On each side of a 530 kg tracked robot, four pins for a sprung wheel set stand on an 8 mm steel side plate, which needs local reinforcement; from the midpoint between the two pivot pins, these lie 38 mm ahead and 38 mm behind, and two buffer pins lie 116 mm ahead and 4 mm up, and 112.2 mm behind and 1.2 mm down. Every pin has a 44 mm shoulder and a sealed pilot 21.94 mm across and 7.5 mm long, and in a 2 g landing the worst one is pushed up with 7 kN, 100 mm out from the side plate. Road wheels pass 27 mm from that plate, mud and water reach everything, and 120 pieces a year must serve left and right sides alike.

The pins' bending has to be spread into a thin side plate, so this is a flat pad of S355, 330 × 100 × 10 mm, laser-cut and welded on all round. With 10 mm added, the bending stress is about 2.4 times lower than in the 8 mm plate alone, even if the two sheets slip on each other. The thickness also holds the whole 7.5 mm pilot and leaves 17 mm to the wheels.

The outline leaves at least 24 mm beyond the 44 mm shoulders, and its corners are rounded by 40 mm. The four 22 mm holes are reamed in a jig, because the pilots locate the wheel set and seal in them. The pattern is not symmetrical, so the opposite face looks outward on the other side of the robot. Each hole therefore has a 23.5 mm lead-in on both faces, which spares the O-ring whichever way the pad is used.

The model, in OpenSCAD:

```openscad
// Rear doubler.

$fn = 96;

PIVOT_HALF = 38;
BUFFER = [78, 4];  // from a crank's pivot: a buffer on the hull stands in the crank's throat and ends its swing both ways
LAST_BUFFER = [74.2, -1.2];
PILOT_D = 22;
DOUBLER_L = 330;  // a pad on the side plate under the four stubs of a bogie
DOUBLER_H = 100;
DOUBLER_T = 10;
CORNER_R = 40;
SINK_D = PILOT_D + 1.5;
eps = 0.01;

BOGIE_PATTERN = [
    [PIVOT_HALF, 0],
    [PIVOT_HALF + LAST_BUFFER[0], LAST_BUFFER[1]],
    [-PIVOT_HALF, 0],
    [-(PIVOT_HALF + BUFFER[0]), BUFFER[1]]
];

module rounded(w, h, r) {
    offset(r = r)
        square([w - 2 * r, h - 2 * r], center = true);
}

// A through hole up from z = 0, with a 90 degree countersink at both ends.
module drill(d, depth, sink) {
    c = (sink - d) / 2;
    rotate_extrude()
        polygon([
            [0, -eps],
            [sink / 2 + eps, -eps],
            [d / 2, c],
            [d / 2, depth - c],
            [sink / 2 + eps, depth + eps],
            [0, depth + eps]
        ]);
}

difference() {
    linear_extrude(DOUBLER_T)
        rounded(DOUBLER_L, DOUBLER_H, CORNER_R);
    for (p = BOGIE_PATTERN)
        translate(p)
            drill(PILOT_D, DOUBLER_T, SINK_D);
}
```
